Cheese melts in this part, under a radiant heater. Datum: centre of the rim, z = 0 at its top face, handle towards −y.

It stands in a shelf pocket whose floor is at z = −13. The pocket is 3 mm deep, 92 × 97 mm at the top, centred at y = −3, with a 20° ramp in front and 48° walls elsewhere. The heater is 20 mm above the rim. A post stands 56 mm to one side; keep within |x| = 50.

A separate handle of about 14 g starts at y = −107 and runs to −172. It takes the pan's end in a closed socket, up to 30 mm wide and 20 mm deep, fixed by one M3 thread-rolling screw from below at y = −121.5.

A 60 × 60 mm slice lies flat, and melted cheese should slide out over the far side. A spatula presses 10 N anywhere in the bowl while the pan is held. Empty, it must not tip off the shelf. We make 300,000 a year.

Quick heating and low weight favour aluminium. Sheet 5052, 2 mm thick, draws well and takes a non-stick coating, though the coating oven softens it to a yield of about 90 MPa.

The bowl is 11 mm deep, with a flat floor of 72 × 74 mm. Three walls lean 10°; the far one leans 50°, so cheese slides out. Inside radii of 4 mm at the floor suit the draw.

The rim runs out into a tang 28 mm wide, with 20 mm flares where it leaves the bowl. With 10 N at the far edge of the bowl, the moment at the handle is 10 × 154 = 1,540 Nmm, which gives 77 MPa on 20 mm³, a thin margin that has to be tested. Two beads, pressed 1.5 mm down, about double the tang's stiffness. They run on to its end, so it slides straight into the socket.

The 2.7 mm screw hole is pierced after drawing. The empty pan's balance is close, and has to be tested with the handle on.

CAD program (FreeCAD, mm):

```python
"""Pan."""

import FreeCAD as App
import Part
from FreeCAD import Vector
from math import radians, tan

PAN_T, PAN_H, PAN_L, PAN_W, PAN_CORNER = 2, 13, 89, 100, 10
BOWL_L, BOWL_W, BOWL_TAPER, POUR_TAPER = 83, 94, 10, 50
BOWL_CORNER, BOWL_R = 8, 2 * PAN_T  # the least radii that this sheet draws to
TANG_W, TANG_FLARE, BEAD_X, BEAD_FROM, BEAD_R, BEAD_H = 28, 20, 7.5, -57, 3, 1.5
TANG_END, TANG_CORNER, TANG_HOLE_D = -127, 1.5, 2.7
GRIP_SCREW_Y = -121.5


def edges_in(shape, low, high):
    """The edges whose centres lie in the box from low to high."""
    box = App.BoundBox(*low, *high)
    return [e for e in shape.Edges if box.isInside(e.CenterOfMass)]


def rising_edges(shape):
    """The edges that do not lie level."""
    return [e for e in shape.Edges if e.BoundBox.ZLength > 1]


def prism(points, way):
    return Part.Face(Part.makePolygon(points + points[:1])).extrude(way)


def pan_form(skin):
    """The room above the pan's top face (skin 0) or above its underside (skin PAN_T)."""
    front, back = TANG_END - 25, PAN_W / 2 + 25

    def slope(at, way, taper, drop):
        """Top and foot of a wall that leaves the rim at `at`; way is the side on which the rim lies."""
        top = at + way * skin * tan(radians(45 - taper / 2))
        return [(top, -skin), (top - way * drop * tan(radians(taper)), -skin - drop)]

    form = Part.makeBox(PAN_L + 50, back - front, 20 + skin, Vector(-(PAN_L + 50) / 2, front, -skin))

    along = slope(-BOWL_W / 2, -1, BOWL_TAPER, PAN_H - PAN_T) + slope(BOWL_W / 2, 1, POUR_TAPER, PAN_H - PAN_T)[::-1]
    across = slope(-BOWL_L / 2, -1, BOWL_TAPER, PAN_H) + slope(BOWL_L / 2, 1, BOWL_TAPER, PAN_H)[::-1]
    bowl = prism([Vector(-PAN_L, y, z) for y, z in along], Vector(2 * PAN_L, 0, 0)).common(
        prism([Vector(x, PAN_W, z) for x, z in across], Vector(0, -2 * PAN_W, 0))
    )
    bowl = bowl.makeFillet(BOWL_CORNER + skin, rising_edges(bowl))
    floor = min(bowl.Faces, key=lambda f: f.CenterOfMass.z)
    bowl = bowl.makeFillet(BOWL_R + skin, floor.Edges)
    form = form.fuse(bowl)

    r, axis = BEAD_R + skin, Vector(0, 1, 0)
    for x in (-BEAD_X, BEAD_X):  # the beads run on through the tang's end
        start = Vector(x, TANG_END - 10, BEAD_R - BEAD_H)
        end = Vector(x, BEAD_FROM, BEAD_R - BEAD_H)
        bead = Part.makeCylinder(r, end.y - start.y, start, axis).multiFuse(
            [Part.makeSphere(r, start, axis, -90, 0, 360), Part.makeSphere(r, end, axis, 0, 90, 360)]
        )
        form = form.fuse(bead)

    lip = edges_in(form, (-PAN_L / 2 - 5, -PAN_W / 2, -skin - 0.01), (PAN_L / 2 + 5, PAN_W / 2, -skin + 0.01))
    form = form.makeFillet(BOWL_R + PAN_T - skin, lip)
    beads = edges_in(form, (-20, TANG_END - 18, -skin - 0.01), (20, BEAD_FROM + 4, -skin + 0.01))
    return form.makeFillet(BOWL_R - skin, beads)


def pan_outline():
    height = 2 * (PAN_H + 1)
    tang = Part.makeBox(TANG_W, -TANG_END, height, Vector(-TANG_W / 2, TANG_END, -height / 2))
    outline = Part.makeBox(PAN_L, PAN_W, height, Vector(-PAN_L / 2, -PAN_W / 2, -height / 2))
    outline = outline.makeFillet(PAN_CORNER, rising_edges(outline))
    outline = outline.fuse(tang).removeSplitter()
    flare = edges_in(outline, (-TANG_W, -PAN_W / 2 - 1, -1), (TANG_W, -PAN_W / 2 + 1, 1))
    outline = outline.makeFillet(TANG_FLARE, flare)
    corners = edges_in(outline, (-TANG_W, TANG_END - 1, -1), (TANG_W, TANG_END + 1, 1))
    return outline.makeFillet(TANG_CORNER, corners)


under, over = pan_form(PAN_T), pan_form(0)
screw_hole = Part.makeCylinder(TANG_HOLE_D / 2, PAN_H + 2, Vector(0, GRIP_SCREW_Y, -PAN_H - 1))
pan = pan_outline().common(under).cut(over).cut(screw_hole)

result = pan
Part.show(result)
```
